A toy bus's body is split across, and this piece closes the tail. Measure from the floor midway between the wheels: x left, y rearward, z up, in mm.
1. Joins the front half at y = 9 (55.6 wide, 61.4 below z 31; 55.8 high), inside a 0.9 rim. That half has barbs 2 high, crests at x ±25.8, catching faces at y 3.8, z 44.7.
2. Chassis screws, 2 mm, from below at (±25, 40.4), z 12.3.
3. Tyres of 33 on axles at y 20, z 16.5.
4. A circuit board at y 38.8, on 1.7 mm screws at x ±8.6, z 21.5.
5. A 10.4 × 5.4 key at z 20.5 stands out to y 50 and sinks 1.8; lamps of 3 at x ±16.2, same height.
6. A 45 × 21 window from z 28.3; half of a 23 × 13.4 roof opening centred on the seam.
7. Loads: 100 N on the roof at y 30; 50 N on the key, which pulls at the board's screws.
8. Yearly need: 100,000, for indoor use.

Drawing the shell toward the tail puts window, key hole, lamp holes and board posts in line with the mould. The material is ABS, 1.9 mm thick and 2.2 mm at the ridge for the hand. Sides and roof fall toward the tail, so that it releases. A slide from below makes the arches, sill and screw holes.

A 0.9 mm lip enters the front half. Two tongues, 1.05 mm thick, reach forward to y = 2.5, and their eyes snap over the barbs. A pin from each side of the mould forms an eye. Behind the seam each tongue runs on as a low pad that fades into the wall.

The pressed key stops at y = 48.2. I raise a frame round it to y = 48.4, so that a knock on the tail meets the frame. The key's 50 N comes to about 25 N on each board screw; each has a full-round post rooted in the tail wall.

The part in build123d (millimetres):

```python
"""Rear shell."""

from functools import cache
from itertools import accumulate, pairwise
from math import asin, cos, degrees, hypot, radians, sin, sqrt, tan
from build123d import *

SIDES = (1, -1)
DRAFT = 1  # degrees
NOSE, SEAM, TAIL = -47.2, 9, 47.8
END_BOW = 105  # radius of nose and tail in plan
END_R = {NOSE: 4.2, TAIL: 4}  # edge round each end
CABIN_HALF, ROOF = 27.8, 55.8  # at the seam, where the body is largest
NARROW, DROP = {NOSE: 1.1, TAIL: 1.5}, {NOSE: 1.5, TAIL: 1.1}  # what side and roof lose toward each end
DRAW = 0.011  # their least slope, at the seam
CROWN_R, EAVE_R = 140, 6.5
FLARE, FLARE_TOP, FLARE_RUN = 2.9, 41.7, 10.5  # the swelling over the wheels
FLARE_FRONT, FLARE_R = -46, 19
SILL, APRON, ARCH_R = 12.3, 9.4, 17.5
WALL, LAP, LAP_PLAY, SEAM_GAP = 1.9, 1.3, 0.08, 0.2  # each half of the lap is 0.9 thick
SNAP_X, SNAP_Z, SNAP_H, SNAP_T = 26.2, 44.7, 5, 1.05  # outer face, middle, height and thickness of the two tongues that latch the shells together
SNAP_TIP = 2.5
SNAP_CATCH = 3.8
SNAP_EYE = (2.9, 2.4)
ROOF_EXTRA = 0.3  # what the wall gains toward the ridge, to bear a hand
MID_WALL = 1.2  # posts and blocks end inside the wall
SCREEN_HALF, SCREEN_LOW, SCREEN_EAVE, SCREEN_TOP, SCREEN_R = 22.5, 22, 46.2, 49.2, (2, 4)
WINDOW_HALF, WINDOW_LOW, WINDOW_EAVE, WINDOW_TOP, WINDOW_R = 22.5, 28.3, 48, 49.5, (5, 5)
PANE_EDGE_R = 0.3
KEY_L = 10.4
KEY_H = 5.4
KEY_Z = 20.5
KEY_FRAME, KEY_FRAME_PROUD = 1.6, 0.6
TAIL_LAMP_X, TAIL_LAMP_D, TAIL_RING_D, TAIL_RING_PROUD, TAIL_LIP_R = 16.2, 3.2, 5.4, 0.4, 0.3
FUNNEL_FLOOR = 52.5
ROOF_HOLE = (23, 13.4, 5.5)
WHEELBASE = 40
TYRE_D = 33
AXLE_Z = TYRE_D / 2
PILOT = 1.6
BOSS_D = 4.2
SMALL_PILOT = 1.35
SMALL_BOSS_D = 3.6
PILOT_DEEP, SMALL_DEEP = 5.4, 4.5
TAIL_SCREW = (25, 40.4)
FLOOR_LOW = 6
TAIL_BOARD_Y = 38.8
TAIL_POST = (8.6, 21.5)
BELOW, ABOVE = (Align.CENTER, Align.CENTER, Align.MAX), (Align.CENTER, Align.CENTER, Align.MIN)


def across(y):
    """The plane across the bus at y, with x and z as its axes; it faces the nose."""
    return Plane.XZ.offset(-y)


def level(z):
    return Plane.XY.offset(z)


def both(x, y):
    return [(s * x, y) for s in SIDES]


def polar(r, angle):
    return r * cos(radians(angle)), r * sin(radians(angle))


def strip(x0, x1, y0, y1):
    """A rectangle by its bounds."""
    with BuildSketch() as outline:
        with Locations(((x0 + x1) / 2, (y0 + y1) / 2)):
            Rectangle(abs(x1 - x0), abs(y1 - y0))
    return outline.sketch


def turned(*profile):
    """A solid of revolution about z, from radii and heights."""
    with BuildPart() as part:
        with BuildSketch(Plane.XZ):
            with BuildLine():
                Polyline(*profile, close=True)
            make_face()
        revolve(axis=Axis.Z)
    return part.part


def pilot(d, deep):
    """A screw's pilot hole with its lead-in and draft, from z = 0 down."""
    draft = deep / 2 * tan(radians(0.6))
    return turned((0, 0), (d / 2 + 0.25, 0), (d / 2 + draft, -0.25), (d / 2 - draft, -deep), (0, -deep))


def falling(total, y):
    """What a size that is largest at the seam has lost at y."""
    end = NOSE if y < SEAM else TAIL
    run, length = abs(y - SEAM), abs(end - SEAM)
    return DRAW * run + (total[end] - DRAW * length) * (run / length) ** 2


def half_width(y, z):
    """The side wall: the cabin, and the flare that blends into it along its top and round the front arch."""
    ahead, above = FLARE_FRONT + FLARE_R - y, z - FLARE_TOP + FLARE_R
    t = min(max((FLARE_R - hypot(max(ahead, 0), max(above, 0))) / FLARE_RUN, 0), 1)
    return CABIN_HALF - falling(NARROW, y) + FLARE * t * t * (3 - 2 * t)


def body_section(y, inset):
    """The body's outline at y, so far inside the skin: side, eave and crown as one curve."""
    hub = ROOF - falling(DROP, y) - CROWN_R
    eave_x = half_width(y, ROOF) - EAVE_R
    lean = degrees(asin(eave_x / (CROWN_R - EAVE_R)))
    eave_z = hub + (CROWN_R - EAVE_R) * cos(radians(lean))
    heights = [-inset / 10, 7, 13, 19, 23, 26, 29, 31, 33, 35, 37, 39, 40.5, 42, 43.5]
    side = [(half_width(y, z) - inset, z) for z in heights]
    eave = [(eave_x + x, eave_z + z) for x, z in (polar(EAVE_R - inset, (90 - lean) * k / 5) for k in range(6))]
    extra = ROOF_EXTRA if inset > MID_WALL else 0
    crown = [(x, hub + z) for x, z in (polar(CROWN_R - inset - extra * (1 - f * f), 90 - lean * f) for f in (0.88, 0.65, 0.35, 0))]
    half = side + eave + crown
    points = half + [(-x, z) for x, z in reversed(half[:-1])]
    runs = [*(b - a for a, b in pairwise(heights)), 3.5, *[1.7] * 5, 2.6, 5, 6.4, 7.4]  # the same in every section, so that they loft smoothly
    with BuildSketch() as section:
        with BuildLine():
            add(Edge.make_spline([Vector(p) for p in points], parameters=[0, *accumulate(runs + runs[::-1])]))
            Line(points[-1], points[0])
        make_face()
    return across(y) * section.sketch


def bow(end, inset=0.0):
    """All that lies behind the nose's or the tail's face, so far inside it."""
    with BuildPart() as drum:
        with Locations((0, end - END_BOW * (1 if end > 0 else -1), FLOOR_LOW - inset)):
            Cylinder(END_BOW - inset, 2 * ROOF, align=ABOVE)
    return drum.part


def face_at(end, x, inset=0.0):
    """Where the nose's or the tail's face lies at x, so far inside it."""
    return end - (END_BOW - sqrt((END_BOW - inset) ** 2 - x**2)) * (1 if end > 0 else -1)


@cache
def skin(end, inset=0.0):
    """The front or the rear of the body as a solid, so far inside its outer face."""
    way = 1 if end > 0 else -1
    start, count = SEAM + way * SEAM_GAP / 2, 17 if end == NOSE else 2
    with BuildPart() as body:
        loft([body_section(start + (end + way - start) * k / count, inset) for k in range(count + 1)])
        add(bow(end, inset), mode=Mode.INTERSECT)
        face = body.faces().sort_by(lambda f: way * f.center().Y)[-1]
        fillet(face.edges().filter_by(lambda e: e.bounding_box().max.Z > SILL), END_R[end] - 1.4 * inset)
    return body.part


def arches():
    """The two wheel arches, seen from the side."""
    with BuildSketch() as side:
        for axle in both(WHEELBASE / 2, AXLE_Z):
            with BuildLine():
                x, z = polar(ARCH_R, DRAFT)
                spread = x + AXLE_Z * tan(radians(DRAFT))
                ThreePointArc((axle[0] - x, AXLE_Z + z), (axle[0], AXLE_Z + ARCH_R), (axle[0] + x, AXLE_Z + z))
                Polyline((axle[0] + x, AXLE_Z + z), (axle[0] + spread, z), (axle[0] - spread, z), (axle[0] - x, AXLE_Z + z))
            make_face()
    return side.sketch


def underside():
    """Seen from the side, what lies under the shells: apron, sill and arches."""
    with BuildSketch() as side:
        add(strip(NOSE - 20, -WHEELBASE / 2, -10, APRON))
        add(strip(-WHEELBASE / 2, TAIL + 20, -10, SILL))
        add(arches())
    return side.sketch


def pane_outline(end, grow=0.0):
    """The windscreen's or the rear window's opening: an arched top and round corners."""
    half, low, eave, top, radii = ((SCREEN_HALF, SCREEN_LOW, SCREEN_EAVE, SCREEN_TOP, SCREEN_R) if end == NOSE
                                   else (WINDOW_HALF, WINDOW_LOW, WINDOW_EAVE, WINDOW_TOP, WINDOW_R))
    half, low, eave, top = half + grow, low - grow, eave + grow, top + grow
    with BuildSketch() as outline:
        with BuildLine():
            Polyline((-half, eave), (-half, low), (half, low), (half, eave))
            ThreePointArc((half, eave), (0, top), (-half, eave))
        make_face()
        fillet(outline.vertices().group_by(Axis.Y)[-1], radii[1] + grow)
        fillet(outline.vertices().group_by(Axis.Y)[0], radii[0] + grow)
    return outline.sketch


def roof_notch(way):
    """One shell's half of the opening for the funnel"""
    width, length, corner = ROOF_HOLE
    with BuildPart() as notch:
        with BuildSketch(level(FUNNEL_FLOOR)) as outline:
            with Locations((0, SEAM)):
                Trapezoid(width + 0.3, length, 90 - DRAFT, rotation=0 if way > 0 else 180)
            fillet(outline.vertices().filter_by(lambda v: way * (v.Y - SEAM) > 0), corner)
        extrude(amount=6)
    return notch.part


def corner_blocks(end, at, low):
    """The two blocks in a shell's lower corners that take the chassis screws"""
    way = 1 if end > 0 else -1
    with BuildPart() as blocks:
        with BuildSketch(across(way * (WHEELBASE / 2 + ARCH_R - 1))):
            for s in SIDES:
                add(strip(s * (at[0] - BOSS_D / 2), s * 33, low, SILL + PILOT_DEEP + 0.3))
        extrude(amount=-way * 10, taper=-DRAFT)
        extrude(Plane.YZ * arches(), 40, both=True, mode=Mode.SUBTRACT)
        split(bisect_by=level(low))
    return blocks.part


def tongue_roots():
    with BuildSketch() as roots:
        with Locations(*both(SNAP_X - SNAP_T / 2, SNAP_Z)):
            Rectangle(SNAP_T, SNAP_H)
    return across(SEAM - LAP / 2) * roots.sketch


def snap_eye():
    return strip(SNAP_CATCH - 0.05, SNAP_CATCH + SNAP_EYE[0], SNAP_Z - SNAP_EYE[1] / 2, SNAP_Z + SNAP_EYE[1] / 2)


def round_opening(part, end):
    """Blends the edge of the windscreen's or the rear window's opening into the skin."""
    edge = across(end) * pane_outline(end)
    low, top = edge.bounding_box().min.Z, edge.bounding_box().max.Z

    def on_rim(e):
        p = e.position_at(0.5)
        return abs(p.Y - face_at(end, p.X)) < 0.9 and low - 0.01 < p.Z < top + 0.01 and edge.wire().distance_to((p.X, end, p.Z)) < 0.01 and abs(e.tangent_at(0.5).Y) < 0.9

    fillet(part.edges().filter_by(on_rim), PANE_EDGE_R)


def key_outline(grow=0.0):
    with BuildSketch() as outline:
        with Locations((0, KEY_Z)):
            RectangleRounded(KEY_L + 2 * grow, KEY_H + 2 * grow, 0.7 + max(grow, -0.3))
    return outline.sketch


with BuildPart() as fittings:
    with BuildSketch(across(TAIL_BOARD_Y)):
        with Locations(*both(*TAIL_POST)):
            Circle(SMALL_BOSS_D / 2)
    extrude(amount=-8, taper=-DRAFT)
    add(corner_blocks(TAIL, TAIL_SCREW, SILL))
    extrude(tongue_roots(), SEAM - TAIL, taper=-0.6)  # each tongue runs on as a low pad, which fades into the wall
    add(skin(TAIL, MID_WALL), mode=Mode.INTERSECT)
with BuildPart() as lip:
    extrude(body_section(SEAM + SEAM_GAP / 2, (WALL + LAP_PLAY) / 2), LAP + SEAM_GAP / 2, dir=(0, -1, 0))
    extrude(body_section(SEAM + SEAM_GAP / 2, WALL - 0.01), LAP + 1, dir=(0, -1, 0), mode=Mode.SUBTRACT)
with BuildPart() as tongues:  # each has an eye that snaps over a barb of the front shell
    extrude(tongue_roots(), SEAM - LAP / 2 - SNAP_TIP, taper=0.6)
    chamfer(tongues.edges().group_by(Axis.Y)[0].filter_by(lambda e: abs(e.center().X) > SNAP_X - 0.2), 0.3)
    extrude(Plane.YZ * snap_eye(), CABIN_HALF, both=True, mode=Mode.SUBTRACT)
    extrude(tongue_roots(), -LAP, taper=-0.6)
with BuildPart() as frame:  # round the key
    extrude(across(TAIL + KEY_FRAME_PROUD) * key_outline(KEY_FRAME), KEY_FRAME_PROUD + 1)
    fillet(frame.faces().sort_by(Axis.Y)[-1].edges(), KEY_FRAME_PROUD)
with BuildPart() as ring:  # round a tail lamp
    Cylinder(TAIL_RING_D / 2, 1.4, align=BELOW)
    fillet(ring.edges().sort_by(Axis.Z)[-1], 0.7)
with BuildPart() as shell:
    add(skin(TAIL))
    add(skin(TAIL, WALL), mode=Mode.SUBTRACT)
    add(lip.part)
    add(tongues.part)
    extrude(Plane.YZ * underside(), 40, both=True, mode=Mode.SUBTRACT)
    add(fittings.part)
    add(roof_notch(1), mode=Mode.SUBTRACT)
    extrude(across(TAIL) * pane_outline(TAIL), 8, both=True, mode=Mode.SUBTRACT)
    round_opening(shell, TAIL)
    add(frame.part)
    extrude(across(TAIL) * key_outline(0.2), 3, both=True, mode=Mode.SUBTRACT)
    for s in SIDES:
        with Locations(Location((s * TAIL_LAMP_X, face_at(TAIL, TAIL_LAMP_X) + TAIL_RING_PROUD, KEY_Z), (-90, s * degrees(asin(TAIL_LAMP_X / END_BOW)), 0))):
            add(ring.part)
    with BuildSketch(across(TAIL)):
        with Locations(*both(TAIL_LAMP_X, KEY_Z)):
            Circle(TAIL_LAMP_D / 2)
    extrude(amount=4, mode=Mode.SUBTRACT)
    mouths = shell.edges(Select.LAST).filter_by(lambda e: e.bounding_box().min.Y > face_at(TAIL, TAIL_LAMP_X))
    fillet(mouths, TAIL_LIP_R)
    with Locations(*[Location((x, TAIL_BOARD_Y, z), (90, 0, 0)) for x, z in both(*TAIL_POST)]):
        add(pilot(SMALL_PILOT, SMALL_DEEP + 1), mode=Mode.SUBTRACT)
    with Locations(*[Location((*at, SILL), (180, 0, 0)) for at in both(*TAIL_SCREW)]):
        add(pilot(PILOT, PILOT_DEEP - 0.4), mode=Mode.SUBTRACT)

result = shell.part
```
